The body of a table-mounted air chuck (600 a year, flood coolant) guides three jaws at 90°, 210° and 330° and houses the piston and plunger that drive them. Depths from its face: jaws 31 mm wide reach 33.7 mm, with 44.7 mm wings from 16 to 30; a 77 mm plunger head moves between 5.5 and 41.5 on a 45 mm sealed stem; a 135 mm piston stops at 48; a 96 mm cover, 5 thick, takes M4 screws at 42.5 mm radius, and work stops M8 at 55 and 73, all on 30°, 150° and 270°; the flange plate meets it at 80, with nine M6 screws at 75 mm radius (30°, every 40°), a 6 mm pin at 90° and closing air at 74 mm, 255.4°. Each jaw grips with 8.2 kN, 20.5 mm above the face, at 7 bar; table screw heads stand 84.5 mm from the axis, and grease enters from above to reach the plunger's head, which has an inlet at 15°, 23.5 mm deep, at each end of its stroke.

The jaw slots are sliding guides under a tilting load, so the body is 42CrMo4, turned from bar, milled, hardened and ground.

At 165 mm across it clears the table screws by 2 mm. That leaves a 15 mm wall round the cylinder, with the M6 threads in its middle. Slots 31 and 45 mm wide hold each jaw down by its wings.

Between slot floor and cylinder roof stand 14 mm of steel. Under the plunger's head a 6 mm wall carries the stem seal. A gutter 1.5 mm deep surrounds the stem's bore, and a 6 mm drain leads coolant out at 60°.

Closing air climbs a 3.5 mm riser and crosses into a 3 mm wide groove under the roof, which also gives the grinding wheel its run-out.

The grease port lies 23.5 mm deep, a level that the plunger's head covers throughout its stroke. The nipple's seat is sunk 10 mm, out of the work's way. Marks beside each slot show the jaw's stroke.

CAD program (CadQuery, mm):

```python
"""Body. Cylinder below, plunger bore and three jaw guides above. Origin: middle of the face."""

from math import atan2, cos, degrees, radians, sin, tan
import cadquery as cq


class HoleSize:
    def __init__(self, drill, depth, mouth=0, tap=0, pitch=0, tap_depth=0):
        self.drill, self.depth, self.mouth = drill, depth, mouth
        self.tap, self.pitch, self.tap_depth = tap, pitch, tap_depth


class Seal:
    def __init__(self, bore, cord, root, width):
        self.bore, self.cord, self.root, self.width = bore, cord, root, width


DRILL_POINT = 118
EDGE = 0.5
LEAD_IN, LEAD_IN_LENGTH = 0.8, 1.4  # where an O-ring enters
STEM_SEAL = Seal(44.5, 2.5, 49.2, 3.3)
FLANGE_H = 15
BASE_SCREW_R, BASE_SCREW_ANGLES = 75, range(30, 360, 40)
BASE_SCREW_THREAD = HoleSize(5, 17, 6.6, 6, 1, 14)
PIN_ANGLE = 90
PIN_HOLE = HoleSize(6.8, 7, 7.6)
BODY_D, FACE_Z, BODY_EDGE = 165, 95, 2
BODY_H = FACE_Z - FLANGE_H
JAW_ANGLES = (210, 90, 330)
WEB_ANGLES = (30, 150, 270)
STOP_RADII, STOP_THREAD = (55, 73), HoleSize(6.8, 18, 8.4, 8, 1.25, 14)  # M8 for work stops
SLOT_W, SLOT_DEPTH = 31, 34
WING_W, WING_TOP, WING_BOTTOM = 45, 16, 30
MOUTH_LEAD = 0.6  # round the mouths of the slots
CYLINDER_D, ROOF_DEPTH = 135, 48
RELIEF_D, RELIEF_W = CYLINDER_D + 2, 3  # wheel run-out and air gallery under the roof
HEAD_D, HEAD_BORE_DEPTH, STEM_D = 77, 42, 45
GUTTER_R, GUTTER_W, GUTTER_DEPTH, GUTTER_CORNER = 33, 10, 1.5, 1
DRAIN, DRAIN_ANGLE, DRAIN_DEPTH = HoleSize(6, BODY_D / 2 - GUTTER_R - 1), 60, 40.7
MARK_R, MARK_FROM, MARK_TO, MARK_DEPTH, MARKS = 68.5, 16.3, 19.3, 0.2, 4
STROKE, WEDGE_ANGLE = 15, 10
WEDGE_RATIO = tan(radians(WEDGE_ANGLE))
JAW_STROKE = STROKE * WEDGE_RATIO
MARK_RADII = [MARK_R + k * JAW_STROKE / (MARKS - 1) for k in range(MARKS)]
COVER_D = 96
COVER_T = 5  # clears the wedges, and the plunger when it is up
COVER_SCREW_R = 42.5
COVER_SCREW_THREAD = HoleSize(3.3, 11, 4.4, 4, 0.7, 8.5)
COVER_EDGE = 0.3
BLOCK_T = 20
BLOCK_FACE = 103
BLOCK_Y = BLOCK_T / 2 - BLOCK_FACE
BLOCK_HOLE_Y = 2.5
PORT_X = 23.5
AIR_SPREAD = degrees(atan2(PORT_X, -BLOCK_Y - BLOCK_HOLE_Y))
CLOSE_ANGLE = 270 - AIR_SPREAD
RISER_R = 74
CROSS_DEPTH = ROOF_DEPTH + RELIEF_W / 2
RISER = HoleSize(3.5, BODY_H - CROSS_DEPTH + 2.5)
CROSS_PLUG, CROSS_WAY = HoleSize(5, 9.5, 0, 6, 1, 8), HoleSize(2.8, 15)
NIPPLE_R, NIPPLE_ANGLE, NIPPLE_SEAT = 70, 15, HoleSize(16, 10, 16.5)  # takes a grease coupler 15 across
GREASE_DEPTH = 23.5  # the plunger's head covers this level through the whole stroke
NIPPLE_THREAD = HoleSize(5, GREASE_DEPTH - NIPPLE_SEAT.depth - 1, 6.4, 6, 1, 7.5)
GREASE_WAY = HoleSize(5, 36, 0, 6, 1, 8)
GREASE_D = 3
GREASE_PORT = HoleSize(GREASE_D, (BODY_D - HEAD_D) / 2 + 1 - GREASE_WAY.depth)  # on from the end of the way


def polar(radius, angle, z=0.0):
    return cq.Location((radius * cos(radians(angle)), radius * sin(radians(angle)), z))


def ring_of(radius, angles, z=0.0):
    return [polar(radius, angle, z) for angle in angles]


def from_below(places):
    return [place * cq.Location((0, 0, 0), (1, 0, 0), 180) for place in places]


def on_rim(diameter, angle, z):
    """The mouth of a radial hole in a round wall, its z axis pointing outward."""
    return cq.Location((0, 0, 0), (0, 0, 1), angle) * cq.Location((diameter / 2, 0, z), (0, 1, 0), 90)


def groove(seal, radius, z, way=1):
    """The four corners of an O-ring groove in a turned outline that runs up (1) or down (-1)."""
    first, last = z - way * seal.width / 2, z + way * seal.width / 2
    return [(radius, first), (seal.root / 2, first), (seal.root / 2, last), (radius, last)]


def turned(outline):
    """A solid of revolution about z from its (radius, z) corners."""
    return cq.Workplane("XZ").polyline(outline).close().revolve(360, (0, 0, 0), (0, 1, 0))


def copies(piece, places):
    """The piece repeated at each place."""
    return cq.Workplane().newObject([piece.val().moved(place) for place in places])


def drill(piece, size, places, flat=False):
    """Cuts a hole, with its mouth and thread, down the z axis of each place in the piece."""
    core, wide = size.drill / 2, (size.tap or size.drill) / 2
    mouth = max(size.mouth / 2, wide)
    point = 0 if flat else core / tan(radians(DRILL_POINT / 2))
    outline = [(0, 1.5), (mouth, 1.5)]
    if mouth > wide:
        outline += [(mouth, 0), (wide, wide - mouth)]
    if 0 < size.tap_depth < size.depth:
        outline += [(wide, -size.tap_depth), (core, -size.tap_depth), (core, -size.depth)]
    else:
        outline += [(wide, -size.depth)]
    cutter = turned(outline + [(0, -size.depth - point)])
    return piece.cut(copies(cutter, places))


def vee(depth, angle, length):
    """A V groove along y, centred, its root on z = 0 and its opening upward."""
    half = depth * tan(radians(angle / 2))
    return (
        cq.Workplane("XZ")
        .polyline([(0, 0), (half, depth), (-half, depth)])
        .close()
        .extrude(length / 2, both=True)
    )


CROSS_MOUTH = on_rim(BODY_D, CLOSE_ANGLE, -CROSS_DEPTH)
GREASE_MOUTH = on_rim(BODY_D, NIPPLE_ANGLE, -GREASE_DEPTH)
GREASE_WAY_END = GREASE_MOUTH * cq.Location((0, 0, -GREASE_WAY.depth))
DRAIN_MOUTH = on_rim(BODY_D, DRAIN_ANGLE, -DRAIN_DEPTH)

rim, cylinder, head, stem = BODY_D / 2, CYLINDER_D / 2, HEAD_D / 2, STEM_D / 2
tick = vee(2 * MARK_DEPTH, 90, MARK_TO - MARK_FROM + 2 * MARK_DEPTH)
bridge = vee(2 * MARK_DEPTH, 90, MARK_RADII[2] - MARK_RADII[1])
body = turned([
    (cylinder + LEAD_IN, -BODY_H), (rim - EDGE, -BODY_H), (rim, EDGE - BODY_H),
    (rim, -BODY_EDGE), (rim - BODY_EDGE, 0),
    (COVER_D / 2 + COVER_EDGE, 0), (COVER_D / 2, -COVER_EDGE), (COVER_D / 2, -COVER_T),
    (head + EDGE, -COVER_T), (head, -COVER_T - EDGE), (head, -HEAD_BORE_DEPTH),
    (stem + EDGE, -HEAD_BORE_DEPTH), (stem, -HEAD_BORE_DEPTH - EDGE),
    *groove(STEM_SEAL, stem, -(HEAD_BORE_DEPTH + ROOF_DEPTH) / 2, -1),
    (stem, EDGE - ROOF_DEPTH), (stem + EDGE, -ROOF_DEPTH),
    (RELIEF_D / 2, -ROOF_DEPTH), (RELIEF_D / 2, -ROOF_DEPTH - RELIEF_W),
    (cylinder, -ROOF_DEPTH - RELIEF_W), (cylinder, LEAD_IN_LENGTH - BODY_H),
])

# Stepped jaw guides
slot = (
    cq.Workplane("YZ")
    .rect(SLOT_W, 2 * SLOT_DEPTH)
    .extrude(BODY_D)
    .union(
        cq.Workplane("YZ")
        .center(0, -(WING_TOP + WING_BOTTOM) / 2)
        .rect(WING_W, WING_BOTTOM - WING_TOP)
        .extrude(BODY_D)
    )
)
for angle in JAW_ANGLES:
    body = body.cut(slot.rotate((0, 0, 0), (0, 0, 1), angle))
wall = body.faces("%CYLINDER").sort(lambda face: face.Area()).last()
mouths = wall.edges().filter(lambda edge: -SLOT_DEPTH - 1 < edge.Center().z < -BODY_EDGE - 1)
body = mouths.chamfer(MOUTH_LEAD)

# Gutter and drain
gutter = cq.Sketch().rect(GUTTER_W, 2 * GUTTER_DEPTH).vertices().fillet(GUTTER_CORNER).reset()
body = body.cut(
    cq.Workplane("XZ")
    .placeSketch(gutter.moved(cq.Location((GUTTER_R, -HEAD_BORE_DEPTH, 0))))
    .revolve(360, (0, 0, 0), (0, 1, 0))
)
body = drill(body, DRAIN, [DRAIN_MOUTH])

# Stroke scale: both ends, and a bracket round the middle third, where work is gripped
jaws = [cq.Location((0, 0, 0), (0, 0, 1), angle) for angle in JAW_ANGLES]
tick_places = [cq.Location((r, (MARK_FROM + MARK_TO) / 2, -MARK_DEPTH)) for r in MARK_RADII]
bridge_place = cq.Location((MARK_R + JAW_STROKE / 2, MARK_TO, -MARK_DEPTH), (0, 0, 1), 90)
body = body.cut(copies(tick, [jaw * place for jaw in jaws for place in tick_places]))
body = body.cut(copies(bridge, [jaw * bridge_place for jaw in jaws]))

# Face
for radius in STOP_RADII:
    body = drill(body, STOP_THREAD, ring_of(radius, WEB_ANGLES))
body = drill(body, COVER_SCREW_THREAD, ring_of(COVER_SCREW_R, WEB_ANGLES, -COVER_T))

# Grease way
body = drill(body, NIPPLE_SEAT, [polar(NIPPLE_R, NIPPLE_ANGLE)], flat=True)
body = drill(body, NIPPLE_THREAD, [polar(NIPPLE_R, NIPPLE_ANGLE, -NIPPLE_SEAT.depth)])
body = drill(body, GREASE_WAY, [GREASE_MOUTH])
body = drill(body, GREASE_PORT, [GREASE_WAY_END])

# Underside and closing air way
body = drill(body, BASE_SCREW_THREAD, from_below(ring_of(BASE_SCREW_R, BASE_SCREW_ANGLES, -BODY_H)))
body = drill(body, PIN_HOLE, from_below([polar(BASE_SCREW_R, PIN_ANGLE, -BODY_H)]))
body = drill(body, RISER, from_below([polar(RISER_R, CLOSE_ANGLE, -BODY_H)]))
body = drill(body, CROSS_PLUG, [CROSS_MOUTH])
body = drill(body, CROSS_WAY, [CROSS_MOUTH])

result = body
```
